Inside each leg of the sprayer, a long drive shaft has to turn a short gear shank in line with it, and must lift out upward without disturbing the gear. Design the link between them.

Measure upward from the bottom of the shank's keyed length. The shank is 22.03 mm across up to 44 mm, to take a press fit; the drive shaft is 21.97 mm from 46 mm up, to slide, with a shoulder no lower than 90 mm. Each carries a parallel key, 6 × 6 × 40 mm, that stands 2.5 mm proud. A lock nut ends 2 mm below zero. Round all this is a bore of 42 mm that nothing may touch. Peak torque is 75 N m, in both directions, at up to 120 rpm, in the oil-damp air of the leg. 600 a year.

A plain keyed sleeve does this with no loose parts: pressed on with 0.03 mm of interference, it stays on the shank, and the drive shaft, with 0.03 mm of play, slides out of it.

It is turned from heat-treated 42CrMo4 bar, 36 mm outside, 90 mm long, with a 22 mm bore reamed right through. One 6 mm keyway is broached from end to end, so both keys line up and a single pass cuts it.

The length gives each shaft its full 44 mm. At 75 N m a key pushes with 6.8 kN on 34 × 2.5 mm, which is 80 MPa and safe for a drive that reverses.

The keyway reaches 13.8 mm from the axis and leaves 4.2 mm of wall over it. A 30 mm sleeve would leave 1.2 mm. Outside, 3 mm remains all round to the 42 mm bore.

CAD program (CadQuery, mm):

```python
"""Coupling."""

import cadquery as cq

LEAD = 0.5
# DIN 6885 A; sunk: depth of the shaft's keyway
KEY_W, KEY_H, KEY_SUNK = 6, 6, 3.5
COUPLING_L = 90
COUPLING_D = 36
COUPLING_BORE = 22

keyway_top = COUPLING_BORE / 2 - KEY_SUNK + KEY_H + 0.3
keyway = cq.Workplane("XY").box(keyway_top, KEY_W, COUPLING_L, centered=(False, True, False))

result = (
    cq.Workplane("XY")
    .circle(COUPLING_D / 2)
    .circle(COUPLING_BORE / 2)
    .extrude(COUPLING_L)
    .faces("<Z or >Z")
    .edges()
    .chamfer(LEAD)
    .cut(keyway)
)
```
